A 28 mm steel bar carries a roller that holds a tire's bead down. The fitter slides the bar to suit the rim and clamps it. You're designing what it slides in.

The bar is horizontal. A 60 mm square post comes down from above, its sides turned 22° to the bar, its axis crossing the bar's at your datum; its end will be coped to fit and welded. The bar has 505 mm between a 38 mm stop washer at its rear and a 50 mm roller at its front. Those two end its travel against your part, and it must slide at least 178 mm. An 18 mm threaded boss for the clamping knob gets welded in 60 mm ahead of datum, on the side away from the column.

Room: the column's corner passes 27 mm from the bar's axis, 86 mm behind datum. Load: 2.8 kN upward, 30 mm beyond the bar's front shoulder. 1,500 a year.

Length trades travel against bearing load. At 210 mm the bar still slides 505 − 210 = 295 mm. Fully out, the load acts 325 mm ahead of the front face, so the guide's ends carry 2.8 × 325/210 = 4.3 kN at the rear and 7.1 kN at the front.

The guide is a turned S355 sleeve, 42.4 mm outside, running 90 mm behind the post's axis and 120 mm ahead. It clears the column by about 6 mm. Where it leaves the post, some 32 mm ahead of datum, 7,130 × 88 / 5,960 = 105 MPa.

The 28.5 mm bore gives the bar 0.5 mm of play, so it slides by hand with some dirt about. Square end faces with 1 mm chamfers meet the washer and the roller. An 18 mm hole in the side wall seats the clamp's boss; at mid-height it removes metal where vertical bending stresses it least. The bore is masked when the weldment is powder coated.

The part in CadQuery (millimetres):

```python
"""Bar guide, drawn on end: the datum is the origin, +z runs ahead along the bar, -x is up and -y faces away from the column."""

import cadquery as cq

GUIDE_D, GUIDE_BORE, GUIDE_BACK, GUIDE_FRONT = 42.4, 28.5, 90, 120
BAR_LOCK_X = 60
LOCK_BOSS_D = 18

guide = (
    cq.Workplane("XY", origin=(0, 0, -GUIDE_BACK))
    .circle(GUIDE_D / 2)
    .circle(GUIDE_BORE / 2)
    .extrude(GUIDE_BACK + GUIDE_FRONT)
    .faces("<Z or >Z")
    .edges()
    .chamfer(1)
)

lock_bore = (
    cq.Workplane("XZ", origin=(0, 0, BAR_LOCK_X))
    .circle(LOCK_BOSS_D / 2)
    .extrude(GUIDE_D / 2)
)

result = guide.cut(lock_bore)
```
